This part closes the underside of an 18 kg classroom robot and takes its knocks at 0.4 m/s. Heights are from the floor; x runs rearward from the centre.

It hangs from a plate at 95, by M4 threads at (−122, ±93) and (112, ±90). The base cover's thin rim ends at 60, reaches x = −213 and 172, y = ±186, and must be held in line. Clear the floor by 15.

Openings: tyres 136 × 24 at (−22, ±150), which can drop 7 and then stand 2.4 further back; castors at x = −142 and 105, wheels 50 × 20, trail 23.

Sensors to carry:
- eight floor sensors, boards 36 × 14, eyes at (−180, ±58), (−98, ±154), (56, ±154), (138, ±64);
- two corner boards at height 55, screwed 126 from (−54, ±32), with six lenses each at height 60, which look out through 7 mm windows;
- ranging sensors ahead and astern, at height 55.

1,000 a year.

So many seats, windows and openings in one piece call for injection moulding, which 1,000 a year will bear. ABS takes knocks well. The part is a tub with 3 mm walls, its floor 18 mm up and its lower edge rounded to 10 mm. It stands 1 mm proud of the cover's flat faces at the middle of front, back and sides, and up to about 2.5 mm toward their ends, so it meets a wall square on before the cover does. A smoothed outline alone would cut the corners of those faces: the cover's rim would stand about 2 mm outside the tub there, and take the knock from a wall at a slant. So each point of the tub's upper edge reaches as far out as the rim does within 1° to either side. That puts the edge about 1 mm or more outside the rim at these corners too. The price is paid in the hollows beside them: a gap of up to about 2.5 mm opens there between rim and tub, and the wall thins to about 2 mm where it turns in.

Four hollow towers rise to the plate, and the screws go up inside them. Hollow, they keep an even wall and leave no sinks. Two 1.8 mm ribs run from each tower to the wall, so that a bump doesn't bend the floor.

Ten lugs stand 6 mm above the edge inside the cover's rim. Their ramps lead the rim on, and it can't spring inward.

The castor openings have a radius of 51 mm, since the wheels sweep about 48 at the level of the tub's floor. The wheel openings are 122 × 32 mm and leave 3 mm when a wheel drops.

Each floor sensor has one screw post, and a notched rib that stops it turning. Lens and ranging windows are open at the top, so they need no slides.

The part in CadQuery (millimetres):

```python
"""Bumper."""

import math
from functools import cache
import cadquery as cq

AXLE_X = -22
WALL = 3
SEAM = 0.4
ROOT = WALL / 2
SHUT_OFF = 4  # lean of the edges where the halves of a mould shut on each other
BASE_ROWS = [(50, -205, 167, 181, 1.0), (95, -199, 163, 174, 1.0), (130, -189, 157, 161, 1.0), (158, -176, 146, 143, 1.0),
             (175, -164, 129, 123, 1.05), (182, -156, 114, 110, 1.15)]
RIM_Z, BUMPER_Z = 60, 18
BUMPER_TOP, BUMPER_EDGE, BUMPER_PROUD, BUMPER_TAPER = RIM_Z - SEAM, 10, 1, 3
BUMPER_REACH = 1  # the tub's upper edge goes as far out as the rim does within these degrees to either side, so that it doesn't cut corners
ARCH_Y, ARCH_Z, ARCH_LEAN = 187, 52, 4
BOW_R = 93
ARCH_BLEND = 15
PANEL_BLEND = 5
PANEL_X, PANEL_LEAN, PANEL_W, PANEL_H = -213, 11, 112, 86
PORT_X, PORT_LEAN, PORT_W, PORT_H = 172, 6, 84, 78  # switch and charging socket
CORNER, CORNER_R, CORNER_TURN = (-54, 32), 147, 29.5  # centre, radius and heading of the base's round front corners
NOTCH_D, NOTCH_PITCH, NOTCH_COUNT = 7, 7.25, 6  # the sensor windows in each corner; the pitch is in degrees
RIB, RIB_DRAFT = 1.8, 0.55  # ribs and posts
CLEAR = {3: 3.4, 3.5: 3.8, 4: 4.5, 5: 5.5}
PILOT = {2.9: 2.2, 3.5: 2.7}
CHASSIS_Z = 95
TRACK, WHEEL_W = 300, 24
CASTOR_X = (-142, 105)
CASTOR_WELL = 51
WHEEL_WELL = (122, WHEEL_W + 8)
BUMPER_RIB_H, BUMPER_RIB_ROOT = 29, 2.1
BUMPER_SCREWS = [(x, side * y) for x, y in ((-122, 93), (112, 90)) for side in (-1, 1)]
LUG_TURNS, LUG_DEEP, LUG_UP, LUG_PLAY = (9, 53, 90, 143, 171), 7, 6, 0.3  # lugs of the bumper that stand inside the cover's rim
BOARD_T = 1.6
SENSOR_EYE, SENSOR_POST = 20, 9
CLIFF_BOARD, CRADLE_AT, CRADLE_PLAY, CRADLE_HORN = (36, 14), 10, 0.1, (2.2, 3.2)  # a notched rib keeps each cliff sensor's eye over its window
CLIFF_SPOTS = [(-160, 58, 180), (-98, 134, 90), (70, 140, 135), (118, 64, 0)]  # their eyes lie ahead of the front castor, ahead of and behind each wheel, and behind the rear castor
CLIFF_PLACES = [cq.Location((x, side * y, BUMPER_Z + WALL + SENSOR_POST), (0, 0, 1), side * turn) for side in (-1, 1) for x, y, turn in CLIFF_SPOTS]
SENSOR_R = 126
SENSOR_SCREW_TURN = 8
LENS_UP = 3
RANGER_X, RANGER_Z, RANGER, RANGER_HEAD, RANGER_DROP, RANGER_RIB_Y = (-209, 168), 55, (26, 15), (10, 7, 4.5), 3.5, 10  # the sensors that look ahead and astern


def even(rows, count):
    """Rows at even steps on smooth curves through the given ones."""
    steps = [math.hypot(b[0] - a[0], max(abs(v - u) for u, v in zip(a[1:5], b[1:5]))) for a, b in zip(rows, rows[1:])]
    rates = [[(v - u) / h for u, v in zip(a, b)] for a, b, h in zip(rows, rows[1:], steps)]
    inner = [[(p * k + q * h) / (h + k) for p, q in zip(a, b)] for a, b, h, k in zip(rates, rates[1:], steps, steps[1:])]
    slopes = [[2 * p - q for p, q in zip(rates[0], inner[0])], *inner, [2 * p - q for p, q in zip(rates[-1], inner[-1])]]
    out = []
    for i in range(count):
        s, k = i * sum(steps) / (count - 1), 0
        while k < len(steps) - 1 and s > steps[k]:
            s, k = s - steps[k], k + 1
        t, h = s / steps[k], steps[k]
        out.append([(1 + 2 * t) * (1 - t) ** 2 * a + t * (1 - t) ** 2 * h * p + t * t * (3 - 2 * t) * b + t * t * (t - 1) * h * q
                    for a, b, p, q in zip(rows[k], rows[k + 1], slopes[k], slopes[k + 1])])
    return out


def conic_ring(z, x0, x1, y0, y1, full, mid, each=8):
    """Points on four conic quarters that reach from x0 to x1 and from y0 to y1, widest at x = mid."""
    points = []
    for k in range(4 * each):
        quarter, i = divmod(k + each // 2, each)
        t = i / each if quarter % 2 == 0 else 1 - i / each
        bulge = 2 * full * t * (1 - t)
        u, v = (((1 - t) ** 2 + bulge) / ((1 - t) ** 2 + bulge + t * t), (t * t + bulge) / ((1 - t) ** 2 + bulge + t * t))
        points.append(cq.Vector(mid + u * ((x0 if quarter in (1, 2) else x1) - mid), v * (y0 if quarter in (2, 3) else y1), z))
    return points


def closed_spline(points):
    """A smooth closed wire through points, at even parameters."""
    return cq.Wire.assembleEdges([cq.Edge.makeSpline(points, periodic=True, parameters=list(range(len(points) + 1)))])


def body(rows, inset=0, count=24):
    """A smooth solid along z through rows (z, x0, x1, y0, y1, fullness, mid), or the room that lies inset inside it."""
    rings, wires = [conic_ring(*row) for row in even(rows, count)], []
    for k, ring in enumerate(rings):
        if k == 0:
            along = [b * 4 - a * 3 - c for a, b, c in zip(*rings[:3])]
        elif k == count - 1:
            along = [c * 3 - b * 4 + a for a, b, c in zip(*rings[-3:])]
        else:
            along = [b - a for a, b in zip(rings[k - 1], rings[k + 1])]
        points = [p - (ring[(i + 1) % len(ring)] - ring[i - 1]).cross(along[i]).normalized() * inset for i, p in enumerate(ring)]
        if k in (0, count - 1):  # the ends stay flat
            level = sum(p.z for p in points) / len(points)
            points = [cq.Vector(p.x, p.y, level) for p in points]
        wires.append(closed_spline(points))
    return cq.Solid.makeLoft(wires)


def upright(rows, mid):
    """Rows of a shell that is the same on both sides."""
    return [(z, front, back, -half, half, full, mid) for z, front, back, half, full in rows]


def slab(low, high):
    """The room between two levels, to trim a shell with."""
    return cq.Solid.makeBox(1000, 1000, high - low, cq.Vector(-500, -500, low))


def rod(radius, length, at, way, draft=0):
    """A round post or hole from a point along a direction; it widens by its draft."""
    at, way = cq.Vector(*at), cq.Vector(*way)
    if draft:
        return cq.Solid.makeCone(radius, radius + length * math.tan(math.radians(draft)), length, at, way)
    return cq.Solid.makeCylinder(radius, length, at, way)


def well(radius, length, at, draft, root):
    """A drafted hole from its floor downward, with a radius round the floor."""
    return cq.Workplane(obj=rod(radius, length, at, (0, 0, -1), draft)).faces(">Z").edges().fillet(root).val()


def joints(before, tools, after):
    """The edges along which a shape and its tools have met."""
    old = cq.Compound.makeCompound([edge for shape in (before, *tools) for edge in shape.Edges()])
    return [edge for edge in after.Edges() if old.distance(cq.Vertex.makeVertex(*edge.positionAt(0.5).toTuple())) > 0.01]


def pod(place, width, height, corner, edge, tapers, depth, inset):
    """A raised panel whose face lies on the plane; its sides, top and bottom spread toward the shell behind it."""
    def outline(deep):
        side, top, bottom = (deep * math.tan(math.radians(angle)) - inset / math.cos(math.radians(angle)) for angle in tapers)
        sketch = cq.Sketch().rect(width + 2 * side, height + top + bottom).vertices().fillet(corner + side)
        return sketch.moved(cq.Location((0, (top - bottom) / 2, -deep)))

    part = cq.Workplane().placeSketch(outline(inset), outline(depth)).loft(ruled=True)
    return part.faces(">Z").edges().fillet(edge - inset).val().moved(place)


def polar(radius, turn):
    return radius * math.cos(math.radians(turn)), radius * math.sin(math.radians(turn))


def leaning(at, way, lean):
    """A place that looks along a level direction, tipped back by an angle; its y points up."""
    way = cq.Vector(*way)
    normal = way * math.cos(math.radians(lean)) + cq.Vector(0, 0, math.sin(math.radians(lean)))
    return cq.Location(cq.Plane(origin=at, xDir=cq.Vector(0, 0, 1).cross(way), normal=normal))


def position(place):
    return place.toTuple()[0]


ARCHES = [leaning((AXLE_X, side * ARCH_Y, ARCH_Z), (0, side, 0), ARCH_LEAN) for side in (-1, 1)]
PANEL = leaning((PANEL_X, 0, RIM_Z), (-1, 0, 0), PANEL_LEAN)
PORT = leaning((PORT_X, 0, RIM_Z), (1, 0, 0), PORT_LEAN)
CORNERS = [cq.Location((CORNER[0], side * CORNER[1], RIM_Z), (0, 0, 1), 180 - side * CORNER_TURN) for side in (-1, 1)]
NOTCH_TURNS = [(k - (NOTCH_COUNT - 1) / 2) * NOTCH_PITCH for k in range(NOTCH_COUNT)]
SENSOR_BOARDS = [corner * cq.Location((0, 0, -LENS_UP - BOARD_T)) for corner in CORNERS]
SENSOR_HOLES = [polar(SENSOR_R, side * SENSOR_SCREW_TURN) for side in (-1, 1)]
SENSOR_SEATS = [board * cq.Location((x, y, 0)) for board in SENSOR_BOARDS for x, y in SENSOR_HOLES]
RANGERS = [leaning((x, 0, RANGER_Z), (end, 0, 0), 0) for x, end in zip(RANGER_X, (-1, 1))]


def arch_form(inset):
    """The bulge over a wheel: a flat face, a round edge and a flank that sweeps out into the base."""
    steep, foot = math.radians(80), math.radians(65)
    edge_r, flank_r = 7 - inset, 170 + inset
    x1, z1 = BOW_R + 3 + edge_r * math.sin(steep), -inset - edge_r * (1 - math.cos(steep))
    x2, z2 = x1 + flank_r * (math.sin(steep) - math.sin(foot)), z1 + flank_r * (math.cos(steep) - math.cos(foot))
    arch = (
        cq.Workplane("XZ")
        .moveTo(0, -75)
        .lineTo(0, -inset)
        .lineTo(BOW_R + 3, -inset)
        .tangentArcPoint((x1, z1), relative=False)
        .tangentArcPoint((x2, z2), relative=False)
        .lineTo(x2, -75)
        .close()
        .revolve(360, (0, 0, 0), (0, 1, 0))
    )
    return arch.rotate((0, 0, 0), (0, 0, 1), -90).val()


@cache
def base_form(inset):
    """The lower part of the base, down to its rim."""
    form = cq.Workplane(obj=body(upright(BASE_ROWS, AXLE_X), inset, 14))
    bulges = [(arch_form(inset).moved(place), ARCH_BLEND) for place in ARCHES]
    bulges.append((pod(PANEL, PANEL_W, 2 * PANEL_H, 10, 5, (16, 20, 16), 36, inset), PANEL_BLEND))
    bulges.append((pod(PORT, PORT_W, 2 * PORT_H, 10, 5, (16, 20, 16), 30, inset), PANEL_BLEND))
    for bulge, blend in bulges:
        before = form.val()
        form = form.union(bulge)
        edges = [edge for edge in joints(before, [bulge], form.val()) if edge.positionAt(0.5).z > RIM_Z]
        form = form.newObject(edges).fillet(blend + inset)
    return form.cut(slab(-500, RIM_Z - 2 * bool(inset)))


def notch_way(turn):
    return cq.Vector(-math.cos(math.radians(turn)), math.sin(math.radians(turn)), 0)


def sensor_notches():
    """Round windows, half in the cover and half in the bumper. The lens of an infrared emitter or receiver stands in each."""
    notch = rod(NOTCH_D / 2, 30, (CORNER_R - 10, 0, 0), (1, 0, 0))
    return [notch.moved(corner * cq.Location((0, 0, 0), (0, 0, 1), turn)) for corner in CORNERS for turn in NOTCH_TURNS]


@cache
def bumper_body(inset):
    """The tub follows the cover's rim at its top, and grows rounder and narrower toward its rounded lower edge."""
    centre, count = cq.Vector(AXLE_X, 0, RIM_Z), 120
    rim = base_form(0).faces("<Z").val().outerWire()
    fine = [p - centre for edge in rim.Edges() for p in edge.positions([k / 240 for k in range(241)])]
    ways = [notch_way((k + 0.5) * 360 / count) for k in range(count)]
    radii = [max(fine, key=lambda p: way.dot(p) / p.Length).Length for way in ways]

    def blurred(values, span):
        return [sum(values[(k + j) % count] * (span + 1 - abs(j)) for j in range(-span, span + 1)) / (span + 1) ** 2 for k in range(count)]

    upper = blurred(radii, 1)
    lower = blurred([min(pair) for pair in zip(upper, blurred(radii, 5))], 2)
    reach = math.radians(BUMPER_REACH)
    upper = [max([high, *[p.Length for p in fine if way.getAngle(p) < reach]]) for way, high in zip(ways, upper)]
    edge, knee = BUMPER_EDGE - inset, BUMPER_Z + BUMPER_EDGE
    levels = [(knee - edge * math.cos(angle), BUMPER_EDGE - edge * math.sin(angle)) for angle in map(math.radians, (0, 30, 60))]
    levels += [(knee + (BUMPER_TOP + inset / 3 - knee) * k / 6, inset) for k in range(7)]
    wires = []
    for z, step in levels:
        share = (BUMPER_TOP - z) / (BUMPER_TOP - BUMPER_Z)
        points = [cq.Vector(AXLE_X, 0, z) + way * (high + (low - high) * share + BUMPER_PROUD - step - BUMPER_TAPER * share) for way, high, low in zip(ways, upper, lower)]
        wires.append(closed_spline(points[::-1]))
    return cq.Solid.makeLoft(wires)


def bumper_towers(inset):
    """Hollow towers rise from the floor to the chassis, and to the posts of the sensor boards."""
    tops = [(6, (x, y, CHASSIS_Z)) for x, y in BUMPER_SCREWS]
    tops += [(4, (x, y, z - SENSOR_POST)) for x, y, z in map(position, SENSOR_SEATS)]
    return [well(radius + inset, 90, (x, y, z - WALL + inset), 2, ROOT + inset / 2) for radius, (x, y, z) in tops]


def bumper_ribs():
    """Two from each tall tower to the wall, so that a bump doesn't bend the floor."""
    return (
        cq.Workplane(origin=(0, 0, BUMPER_Z + WALL - 1))
        .pushPoints([(x + math.copysign(50, x), y) for x, y in BUMPER_SCREWS])
        .rect(100 + RIB, RIB)
        .extrude(BUMPER_RIB_H + 1, taper=RIB_DRAFT)
        .union(
            cq.Workplane(origin=(0, 0, BUMPER_Z + WALL - 1))
            .pushPoints([(x, y + math.copysign(50, y)) for x, y in BUMPER_SCREWS])
            .rect(RIB, 100 + RIB)
            .extrude(BUMPER_RIB_H + 1, taper=RIB_DRAFT)
        )
        .val()
    )


def lug_places():
    """On the inside of the cover's rim, with x pointing outward."""
    centre, turns = cq.Vector(AXLE_X, 0, RIM_Z + 1), [side * turn for turn in LUG_TURNS for side in (-1, 1)]
    skin, places = base_form(WALL).val(), []
    for turn in turns:
        ray = cq.Edge.makeLine(centre, centre + notch_way(turn) * 500).intersect(skin)
        point = max((vertex.Center() for vertex in ray.Vertices()), key=lambda p: (p - centre).Length)
        places.append(cq.Location((point.x, point.y, 0), (0, 0, 1), 180 - turn))
    return places


def wall_rib(top):
    """It reaches from x = -LUG_DEEP into the wall."""
    return (
        cq.Workplane(origin=(0, 0, BUMPER_Z + WALL - 1))
        .rect(2 * LUG_DEEP, BUMPER_RIB_ROOT)
        .extrude(top - BUMPER_Z - WALL + 1, taper=RIB_DRAFT)
        .val()
    )


def lug_horn():
    """The top of a rib: its ramp leads the cover's rim on, and its foot keeps the rim in line with the bumper's edge."""
    top = BUMPER_TOP + LUG_UP
    return (
        cq.Workplane("XZ")
        .polyline([(-2 * LUG_DEEP, BUMPER_TOP - 1), (-LUG_PLAY, BUMPER_TOP - 1), (-LUG_PLAY - 0.1, RIM_Z + 1), (-3, top), (-2 * LUG_DEEP, top)])
        .close()
        .extrude(BUMPER_RIB_ROOT, both=True)
        .intersect(wall_rib(top + 1))
        .val()
    )


def ranger_ways():
    """Open from above: a window for the head of each ranging sensor, and a slot for its board."""
    window = (
        cq.Workplane("ZX", origin=(0, -RANGER_HEAD[1] / 2 - 0.2, 0))
        .center(RANGER_HEAD[2], 0)
        .rect(2 * RANGER_HEAD[2] - 1, RANGER_HEAD[0] + 0.3)
        .extrude(RANGER[1], taper=-SHUT_OFF)
    )
    slot = (
        cq.Workplane("ZX", origin=(0, -RANGER_DROP - RANGER[1] / 2, 0))
        .center(-BOARD_T / 2, 0)
        .rect(BOARD_T + 0.1, RANGER[0] + 1)
        .extrude(RANGER[1] + 1, taper=-RIB_DRAFT)
    )
    return [way.val().moved(place) for place in RANGERS for way in (window, slot)]


def cliff_cradle():
    """In the sensor's frame: the board lies in its notch, between two horns with a lead-in."""
    half, (wide, high) = CLIFF_BOARD[1] / 2 + CRADLE_PLAY, CRADLE_HORN
    flank = [(half, 0), (half + 0.03, BOARD_T), (half + wide / 2, high + 0.2)]
    notch = (
        cq.Workplane("YZ", origin=(CRADLE_AT, 0, 0))
        .polyline(flank + [(-y, z) for y, z in flank[::-1]])
        .close()
        .extrude(RIB, both=True)
    )
    return (
        cq.Workplane(origin=(CRADLE_AT, 0, -SENSOR_POST - 1))
        .rect(RIB, 2 * (half + wide))
        .extrude(SENSOR_POST + 1 + high, taper=RIB_DRAFT)
        .cut(notch)
        .val()
    )


floor, lugs, posts = BUMPER_Z + WALL, lug_places(), [position(place) for place in CLIFF_PLACES + SENSOR_SEATS]
ribs = [wall_rib(BUMPER_TOP + LUG_UP + 1).moved(place) for place in lugs]
ribs += [wall_rib(RANGER_Z + 2).moved(cq.Location((x, side * RANGER_RIB_Y, 0), (0, 0, 1), turn))
         for x, turn in zip(RANGER_X, (180, 0)) for side in (-1, 1)]

towers = bumper_towers(WALL)
room = bumper_body(WALL).cut(*towers).clean()
feet = [edge for edge in joints(bumper_body(WALL), towers, room) if 0 <= edge.positionAt(0.5).z <= floor + ROOT]
room = room.fillet(ROOT, feet).clean()
room = room.cut(bumper_ribs(), *ribs).clean()

bumper = bumper_body(0).cut(room).clean()
horn = lug_horn()
bumper = bumper.fuse(*[horn.moved(place) for place in lugs]).clean()
bumper = bumper.fuse(*[tower.intersect(slab(floor + 2 * ROOT, 500)) for tower in towers]).clean()
bumper = bumper.cut(*bumper_towers(0)).clean()
bumper = bumper.fuse(*[rod(3, SENSOR_POST + 1, at, (0, 0, -1), 0.6) for at in posts]).clean()  # posts for the sensors
bumper = bumper.cut(*[rod(PILOT[2.9] / 2 + 0.05, SENSOR_POST, at, (0, 0, -1), -0.5) for at in posts]).clean()
cradle = cliff_cradle()
bumper = bumper.fuse(*[cradle.moved(place) for place in CLIFF_PLACES]).clean()
bumper = bumper.cut(*sensor_notches(), *ranger_ways()).clean()

# openings for wheels, castors and cliff sensors
below = (0, 0, BUMPER_Z - 1)
wheel_wells = (
    cq.Workplane(origin=below)
    .pushPoints([(AXLE_X, -TRACK / 2), (AXLE_X, TRACK / 2)])
    .rect(*WHEEL_WELL)
    .extrude(WALL + 2)
    .edges("|Z")
    .fillet(6)
)
castor_wells = cq.Workplane(origin=below).pushPoints([(x, 0) for x in CASTOR_X]).circle(CASTOR_WELL).extrude(WALL + 2)
eyes = [position(place * cq.Location((SENSOR_EYE, 0, 0)))[:2] for place in CLIFF_PLACES]
cliff_windows = cq.Workplane(origin=below).pushPoints(eyes).circle(7).extrude(WALL + 2)
bumper = bumper.cut(wheel_wells.val(), castor_wells.val(), cliff_windows.val()).clean()
bumper = bumper.cut(*[rod(CLEAR[4] / 2, WALL + 2, (x, y, CHASSIS_Z + 1), (0, 0, -1)) for x, y in BUMPER_SCREWS]).clean()

result = cq.Workplane(obj=bumper)
```
